A promotion robot carries a box of tissues in front of it, in full view of visitors, and takes tissues out with its own hands. Design what the box sits in. The datum is the middle of its underside, with the front at -y.

- Box: 228 x 116 x 43 mm, 0.23 kg, replaced often. Allow 5 N in all.
- At least the top 10 mm of the box stays free for the hands.
- Two arms of 3 mm sheet, 24 mm wide, carry it from below at x = ±32. Each has 3.4 mm holes at y = -36 and 30.
- Two straps, 28 mm wide, go round box and holder at x = ±97.
- Screw heads on the robot's waist begin at y = 66.
- The floor must be smooth for the box. The front should look finished, in black.
- 30 a year, indoors.

Five newtons on two arms is a light load, so looks and price decide. A folded tray of 1.5 mm aluminium needs no tool, and it can be powder-coated black.

It measures 233 x 121 mm outside, which leaves the box about 1 mm on every side: easy to drop in, with little rattle. The rear wall ends at y = 60.5, clear of the screw heads. The walls are 33 mm high, so 11.5 mm of the box stands above them.

Front and rear walls run the full length and cover the ends of the side walls. The corners need no welding and look closed from the front. Six fine lines, 1.6 mm wide and 0.3 mm deep, are engraved along the front while the sheet is flat.

Four holes of 3 mm take press-in studs that point down through the arms. Their heads are flush with the floor, so the box lies flat and the nuts are reached from below.

The part in CadQuery (millimetres):

```python
"""Tray."""

import cadquery as cq

THIN = 1.52
TRAY_BRACKET_X = 32
TRAY = (233, 121)
TRAY_H = 33
TRAY_RIBS, TRAY_GROOVE = range(7, 30, 4), (1.6, 0.3)  # heights of the fine lines along its front; their width and depth
TRAY_STUDS = [(x, y) for x in (-TRAY_BRACKET_X, TRAY_BRACKET_X) for y in (-36, 30)]


def both(size):
    return -size / 2, size / 2


def bent(plane, span, width):
    """A sheet bent up at both ends; its inside radius is its thickness."""
    edge = span / 2
    return (
        cq.Workplane(plane)
        .moveTo(-edge, TRAY_H)
        .lineTo(-edge, 2 * THIN)
        .tangentArcPoint((2 * THIN, -2 * THIN))
        .lineTo(edge - 2 * THIN, 0)
        .tangentArcPoint((2 * THIN, 2 * THIN))
        .lineTo(edge, TRAY_H)
        .lineTo(edge - THIN, TRAY_H)
        .lineTo(edge - THIN, 2 * THIN)
        .tangentArcPoint((-THIN, -THIN))
        .lineTo(-edge + 2 * THIN, THIN)
        .tangentArcPoint((-THIN, THIN))
        .lineTo(-edge + THIN, TRAY_H)
        .close()
        .extrude(width / 2, both=True)
    )


def tray_blank():
    long, deep = TRAY
    tray = bent("YZ", deep, long - 4 * THIN - 1).union(bent("XZ", long, deep - 4 * THIN - 1))
    wall = cq.Workplane("XY").box(long, THIN, TRAY_H - 2.5 * THIN).edges("|Y").fillet(2)
    for y in both(deep - THIN):  # front and back wall run on past the corners
        tray = tray.union(wall.translate((0, y, (TRAY_H + 2.5 * THIN) / 2)))
    return tray.cut(cq.Workplane("XY").pushPoints(TRAY_STUDS).circle(3 / 2).extrude(THIN))


wide, deep = TRAY_GROOVE
grooves = (
    cq.Workplane("XZ", origin=(0, -TRAY[1] / 2, 0))
    .pushPoints([(0, z) for z in TRAY_RIBS])
    .rect(TRAY[0] - 2 * THIN, wide)
    .extrude(-deep)
)

result = tray_blank().cut(grooves)
```
